A warehouse truck needs a firm point on each side near the tail, where a jack can lift it and which meets the floor first if a corner drops off a dock edge. The side wall there is a 10 mm steel plate; its inner face is 585 mm from the centre line and its lower edge 100 mm above the floor. One jack may take the whole rear of the empty truck, 14 kN. At least 60 mm must stay free below for the jack's saddle. A safety scanner nearby, 236 mm further back and 210 mm nearer the centre line, hangs down to 65 mm above the floor. It sweeps 85 mm above the floor, so whatever hangs into that plane should be small. Quantity: 200 a year.

Lifting on the edge of a 10 mm plate would let the saddle slip and bruise the plate. A solid bar of 40 × 30 mm gives the jack a flat face and carries 14,000 / 1,200 = 12 MPa.

The bar hangs 38 mm below the side wall, so the saddle touches only the block, and 62 mm stay free above the floor. Its upper 80 mm lie against the wall's inside and take the weld along both edges. Being inside, it adds nothing to the truck's width.

Its length lets the block meet the floor first. A rear corner that drops tips the truck about a line through two of the wheels still standing; the block lies about 800 mm from that line and the scanner's rim about 750 mm. With a bar 12 mm shorter, the scanner would hang 9 mm lower than the block and strike while the block was still some 5 mm up. With its underside 62 mm above the floor, the block lands first, with the scanner about 7 mm clear, and the jack keeps its 60 mm.

It does reach 23 mm into the scanner's plane. Its small section limits the shadow, which is accepted as the price of a jacking point that works.

S235 bar is sawn to length, 118 mm, and needs no other cut. Tumbling breaks its edges before it is welded and painted.

The part in CadQuery (millimetres):

```python
"""Tip block."""

import cadquery as cq

TIP_BLOCK = (1490, 62)  # the bar's middle behind the axle of the front wheels, and its underside above the floor, low enough to land before the scanner


def make_tip_block():
    """The jack stands under it, and it catches a corner that drops off an edge.

    z is the height above the floor; x and y run from the bar's own middle, which lies 570 from the truck's centre line.
    """
    return cq.Workplane("XY", origin=(0, 0, TIP_BLOCK[1])).rect(40, 30).extrude(180 - TIP_BLOCK[1])


result = make_tip_block()
```
